- Holds down the disc springs that clamp a thyristor stack.
- Datum: centre of its underside, z up.
- Springs: they push up with 11.7 kN on a circle 40 mm across.
- Four M4 screws at ±19 x ±21 mm pull it down on to spacers 6 mm across.
- A plastic well, 13.8 mm across, comes down through the middle to z -2.75. A nut pocket above it, about 20 mm across, starts at z 5.95.
- A live copper leg, 25 mm wide, stands on one y side with its near face 23 mm from the centre. Keep 2.5 mm away from it.
- The next stack, with a plate of its own, is 50 mm away along x.
- Constant load, up to 125 °C, in silicone gel.
- 40,000 a year.

Height is short, so strength must come from the steel. At 5 mm thick, the mean bending stress across the bore is 5,850 x (21 - 12.7) / (29.6 x 5² / 6) = 390 MPa, and it is higher locally. Mild steel would yield. 42CrMo4, hardened to 44 HRC, has ample reserve.

The 16 mm bore lets the plastic well through with 1.1 mm all round. It still leaves the springs' outer rim fully supported.

The middle is 41 mm wide, which keeps the edge 2.5 mm from the live leg. Four ears, 7.6 mm wide, reach past the leg to the screws. Their inner corners are rounded by 2.5 mm, which eases the stress and keeps the same gap round the copper's corner.

The outline is blanked. The 4.5 mm screw holes have only 1.55 mm of steel beside them, so they are drilled. Zinc flake protects the plate without making hard steel brittle.

The model, in OpenSCAD:

```openscad
// Pressure plate.

$fn = 96;

plate_w = 41;
plate_t = 5;
plate_bore = 16;
ear_w = 7.6;
screw_x = 19;
screw_y = 21;
screw_hole = 4.5;
eps = 0.01;

module ear() {
    hull()
        for (y = [-screw_y, screw_y])
            translate([0, y]) circle(d = ear_w);
}

module outline() {
    // Round the inner corners between the ears and the plate
    offset(r = -plate_t / 2)
        offset(delta = plate_t / 2)
            union() {
                square([2 * screw_x, plate_w], center = true);
                for (x = [-screw_x, screw_x])
                    translate([x, 0]) ear();
            }
}

module plate() {
    difference() {
        linear_extrude(height = plate_t) outline();

        translate([0, 0, -eps])
            cylinder(d = plate_bore, h = plate_t + 2 * eps);

        for (x = [-screw_x, screw_x], y = [-screw_y, screw_y])
            translate([x, y, -eps])
                cylinder(d = screw_hole, h = plate_t + 2 * eps);
    }
}

plate();
```
